- Job: an upright cross-piece that props a battery deck above the keel of a narrow plastic boat hull.
- Datum: y from the hull's centre plane, z from the boat's base line.
- Deck above: 12 mm thick, underside at z = 508, with two slots at y = ±75, each 50.2 mm across the hull and 9.2 mm along it.
- Hull inside (y, z): 0, 422; 44, 431; 81, 446; 111, 466; 135, 492; 146, 508. The wall may lie 0.5 mm further in or 1 mm further out, and the two hull halves close round the piece.
- A 60 mm wide strap lies along the keel, its top at z = 425 in the middle.
- Load: 0.8 kN down, this piece's share of a 36 kg battery at 3 g.
- Bilge water must pass along the keel.
- Four a year.

The piece is a flat prop with a curved lower edge, so I cut it by laser from 9 mm marine plywood, which fits the deck's slots once the tenons' faces are sanded to 9.1 mm: a 9 mm sheet may measure up to 9.5 mm, and the slots are 9.2 mm. Varnish keeps bilge water out; the edge to be bonded and the tenons' faces stay bare for the adhesive, which seals them to hull and deck.

Two tenons, 50 mm wide and 12 mm high, pass up through the deck and locate it. The shoulders beside them carry the load: 187 mm × 9 mm takes 0.8 kN at 0.5 MPa.

The hull's wall is uncertain by 1.5 mm, so a tight outline could hold the halves apart. The curved edge therefore stands 2 mm inside the drawn wall, and gap-filling adhesive takes up 1.5 to 3 mm. A notch lets the floor stand over the keel strap.

A 24 mm hole is centred 6 mm above the strap, so it breaks through the lower edge and leaves no sill to hold water.

The model, in CadQuery:

```python
"""Floor. Props the sole in front of the battery.
Drawn flat: x is the brief's y, y is the brief's z (the height over the base line), and the thickness runs forward along z."""

import cadquery as cq
from math import radians, tan

HULL_WALL = 5
HULL_W, WIDEST_X, PLAN_R = 205, 1750, 38500   # half width, where it lies, radius of the side in plan
RAIL_Z, RAIL_RISE, RAIL_LEAN = 741, 2.5, 24   # the widest line lies in one plane, which rises forward and leans outward
DRAFT = 1.5
HULL_ROWS = [
    (0, 491, 864, 0, 1, 6, 3, 50, 62, 0.62, 0.74),
    (340, 468, 921, 0, 1, 6, 3, 80, 70, 0.60, 0.74),
    (400, 464, 930, 0, 1, 6, 3, 84, 70, 0.60, 0.74),
    (530, 457, 947, 0, 1, 6, 3, 36, 32, 0.59, 0.62),
    (730, 447, 953, 0, 1, 6, 3, 36, 32, 0.58, 0.62),
    (860, 441, 951, 0, 1, 6, 3, 44, 34, 0.58, 0.66),
    (1300, 424, 976, 0, 1, 7, 3, 46, 32, 0.56, 0.67),
    (2100, 415, 1020, 0, 1, 8, 3, 48, 32, 0.55, 0.70),
    (2550, 420, 1046, 0, 1, 9, 3, 52, 34, 0.54, 0.68),
    (2950, 430, 1076, 0, 1, 10, 3, 90, 78, 0.53, 0.50),
    (3300, 443, 1076, 0, 1, 12, 3, 84, 68, 0.52, 0.50),
    (3680, 461, 1076, 0, 1, 14, 3, 74, 52, 0.51, 0.50),
    (4200, 494, 1068, 0, 1, 18, 3, 70, 52, 0.50, 0.48),
    (4640, 526, 1059, 0, 1, 22, 3, 60, 48, 0.50, 0.46),
    (5035, 560, 1046, 50, 0.94, 25, 4, 50, 32, 0.50, 0.45),
    (5200, 576, 1032, 85, 0.90, 24, 5, 48, 28, 0.48, 0.45),
    (5275, 584, 1005, 110, 0.90, 22, 6, 52, 27, 0.46, 0.44),
    (5330, 589, 970, 135, 0.91, 20, 8, 62, 26, 0.44, 0.43),
    (5378, 593, 918, 165, 0.93, 18, 11, 72, 25, 0.43, 0.42),
    (5420, 597, 848, 200, 0.95, 16, 14, 74, 23, 0.42, 0.42),
    (5456, 600, 766, 236, 0.98, 14, 17, 66, 21, 0.42, 0.42),
    (5494, 603, 668, 272, 1, 12, 20, 32, 18, 0.42, 0.42),
]
LOFT_X = [0, 90, 175, 248, 305, 350, 388, 420, 450, 480, 512, 548, 590, 635, 680, 720, 755, 788, 820, 856, 900, 960, 1040, 1150, 1300,
          1500, 1750, 2000, 2220, 2400, 2540, 2650, 2750, 2850, 2950, 3070, 3210, 3360, 3510, 3660, 3820, 4000, 4200, 4400, 4590, 4750,
          4885, 4995, 5080, 5148, 5202, 5246, 5283, 5315, 5344, 5370, 5394, 5416, 5437, 5457, 5476, 5494]
GIRTH = [-0.02, 0.05, 0.14, 0.26, 0.4, 0.55, 0.7, 0.82, 0.92, 1, 1.05, 1.12, 1.22, 1.35, 1.5, 1.68, 1.86, 2, 2.14, 2.32, 2.5, 2.65, 2.78, 2.88, 2.95, 3.01]
BOND = 0.08                             # glue line of straps, blocks and side frames, which are pressed home on one shell as it is
GLUE_GAP = 2                            # 1.5 at the thickest wall, 3 at the thinnest. Its fillets on both faces are left out
PLY = 9
SOLE_T = 12
TENON_W = 50
SECTION_STEP = 7
FLOOR_X = 1800
LAP_W, LAP_T, LAP_PLAY = 60, 3, 0.3     # straps that lap the seam of the two shells on the inside
SOLE_Z = 520
SOLE_TENON_Y = 75
LIMBER_D = 24
TOP_Z = 2060
FORE, AFT = cq.Vector(1, 0, 0), cq.Vector(-1, 0, 0)


def faired(x):
    """The row at x, on curves that pass through HULL_ROWS and never overshoot them."""
    k = min(max(sum(r[0] <= x for r in HULL_ROWS) - 1, 0), len(HULL_ROWS) - 2)

    def rate(i):
        i = min(max(i, 0), len(HULL_ROWS) - 2)
        a, b = HULL_ROWS[i], HULL_ROWS[i + 1]
        return [(v - u) / (b[0] - a[0]) for u, v in zip(a, b)]

    def slope(i):
        return [2 * p * q / (p + q) if p * q > 0 else 0 for p, q in zip(rate(i - 1), rate(i))]

    a, b = HULL_ROWS[k], HULL_ROWS[k + 1]
    h = b[0] - a[0]
    t = (x - a[0]) / h
    return [(1 + 2 * t) * (1 - t) ** 2 * u + t * (1 - t) ** 2 * h * p + t * t * (3 - 2 * t) * v + t * t * (t - 1) * h * q
            for u, v, p, q in zip(a, b, slope(k), slope(k + 1))]


def widest(x):
    """The widest line of the hull, which the side rail follows."""
    y = HULL_W - (x - WIDEST_X) ** 2 / (2 * PLAN_R)
    return cq.Vector(x, y, RAIL_Z + x * tan(radians(RAIL_RISE)) + (y - HULL_W) * tan(radians(RAIL_LEAN)))


def skin(x, s):
    """A point of the port side: s is 0 at the keel, 1 at the widest line, 2 on the shoulder and 3 at the crown; three conics."""
    _, keel, crown, drop, share, deadrise, camber, knuckle, inset, bilge, shoulder = faired(x)
    w, mid = widest(x).y * share, widest(x).z - drop
    edge = cq.Vector(x, w - inset, crown - (w - inset) * tan(radians(camber)))
    bend = cq.Vector(x, w, edge.z - knuckle)
    corners = [cq.Vector(x, 0, keel), cq.Vector(x, w, keel + w * tan(radians(deadrise))), cq.Vector(x, w, mid), bend,
               (bend + edge) * 0.5, edge, cq.Vector(x, 0, crown)]
    k = min(max(int(s), 0), 2)
    t, full = s - k, shoulder if k else bilge
    weights = ((1 - t) ** 2, 2 * t * (1 - t) * full / (1 - full), t * t)
    return sum((p * u for p, u in zip(corners[2 * k:], weights)), cq.Vector()) * (1 / sum(weights))


def outward(x, s):
    return (skin(x, s + 0.001) - skin(x, s - 0.001)).cross(skin(x + 0.5, s) - skin(x - 0.5, s)).normalized()


def faired_body(depth):
    """The port half of the faired hull, that deep under the skin; it runs a little past the centre plane."""
    middle = [skin(WIDEST_X * 2, s) for s in GIRTH]
    run = [sum((b - a).Length ** 0.75 for a, b in zip(middle, middle[1:k + 1])) for k in range(len(GIRTH))]

    def square(x, y, z):
        """Both end sections are flat, and the transom has draft."""
        return cq.Vector(x - depth if x else depth + y * tan(radians(2 * DRAFT)), y, z)

    sections = []
    for x in LOFT_X:
        end = x in (0, LOFT_X[-1])
        stations = [x if not end else x - depth * (1 - outward(x, s).x) if x else depth for s in GIRTH]
        points = [skin(station, s) - outward(station, s) * depth for station, s in zip(stations, GIRTH)]
        points += [cq.Vector(p.x, -30, p.z) for p in (points[-1], points[0])]
        if end:
            points = [square(x, p.y, p.z) for p in points]
        side = cq.Edge.makeSpline(points[:-2], parameters=run)
        sections.append(cq.Wire.assembleEdges([side, *cq.Wire.makePolygon([*points[-3:], points[0]]).Edges()]))
    return cq.Solid.makeLoft(sections)


def arcs(outline, points):
    """Carries the outline on from the first of the points through all the others."""
    outline = outline.moveTo(*points[0])
    for k in range(0, len(points) - 2, 2):
        a, middle, b = (cq.Vector(*p) for p in points[k:k + 3])
        if (middle - a).cross(b - a).Length < 0.01 * (b - a).Length:
            outline = outline.lineTo(*points[k + 2])
        else:
            outline = outline.threePointArc(points[k + 1], points[k + 2])
    return outline


BED = HULL_WALL + BOND
shell_inside = faired_body(HULL_WALL)
strap_inside = faired_body(BED + LAP_T)


def inside_line(x):
    """The inside of the left shell at a station."""
    section = cq.Face.makePlane(2 * TOP_Z, 2 * TOP_Z, (x, TOP_Z, 0), (1, 0, 0)).intersect(shell_inside)
    return cq.Wire.assembleEdges([e for e in section.Edges() if e.positionAt(0.5).y > 1])


line, line_ahead = inside_line(FLOOR_X), inside_line(FLOOR_X + PLY)
length = line.Length()
rising = line.positionAt(0).z < line.positionAt(1).z


def inside(girth, gap):
    """y and z of the point that lies so far inside the shell, at that girth from the keel, from x to one plywood thickness further forward."""
    share = girth / length if rising else 1 - girth / length
    p, out = line.positionAt(share), line.tangentAt(share).cross(FORE if rising else AFT)
    probe = p + out * gap + FORE * PLY
    moved = p - out * max(gap, cq.Vertex.makeVertex(probe.x, probe.y, probe.z).distance(line_ahead))
    return moved.y if p.y > 1 else 0, moved.z


def girth_at(z):
    """From the keel to where the shell's inside first reaches that height."""
    heights = [line.positionAt(k / 200).z for k in range(201)][::1 if rising else -1]
    return length * next((k for k, height in enumerate(heights) if height >= z), 200) / 200


def frame_edge(start, end, gap):
    """A line that runs so far inside the shell, between two girths."""
    steps = 2 * round((end - start) / SECTION_STEP / 2)
    return [inside(start + (end - start) * k / steps, gap) for k in range(steps + 1)]


def left_of_frame(high, gap):
    """What lies so far inside the left shell, up to the height of the frame."""
    points = frame_edge(0, girth_at(high + 2 * GLUE_GAP), gap)
    below = cq.Workplane().rect(4 * HULL_W, 2 * high).extrude(PLY)
    return arcs(cq.Workplane(), points).lineTo(0, points[-1][1]).close().extrude(PLY).intersect(below)


def strap_notch(x):
    """Where the keel strap passes under a frame, which stands on it."""
    def face(y):
        risers = [cq.Edge.makeLine(cq.Vector(station, y, 0), cq.Vector(station, y, TOP_Z)) for station in (x, x + PLY)]
        return max(min(v.Z for v in riser.intersect(strap_inside).Vertices()) for riser in risers)

    points = [(y, face(y) + BOND) for y in ((LAP_W / 2 + LAP_PLAY) * k / 4 for k in range(5))]
    return arcs(cq.Workplane(), points).lineTo(points[-1][0], 0).lineTo(0, 0).close().extrude(PLY).mirror("YZ", union=True)


tenons = (
    cq.Workplane()
    .pushPoints([(-SOLE_TENON_Y, SOLE_Z - SOLE_T), (SOLE_TENON_Y, SOLE_Z - SOLE_T)])
    .rect(TENON_W, 2 * SOLE_T)
    .extrude(PLY)
)
limber = (
    cq.Workplane()
    .moveTo(0, skin(FLOOR_X, 0).z + BED + LAP_T + LIMBER_D / 4)
    .circle(LIMBER_D / 2)
    .extrude(PLY)
)
floor = (
    left_of_frame(SOLE_Z - SOLE_T, GLUE_GAP)
    .mirror("YZ", union=True)
    .cut(strap_notch(FLOOR_X))
    .union(tenons)
    .cut(limber)
)

result = floor
```
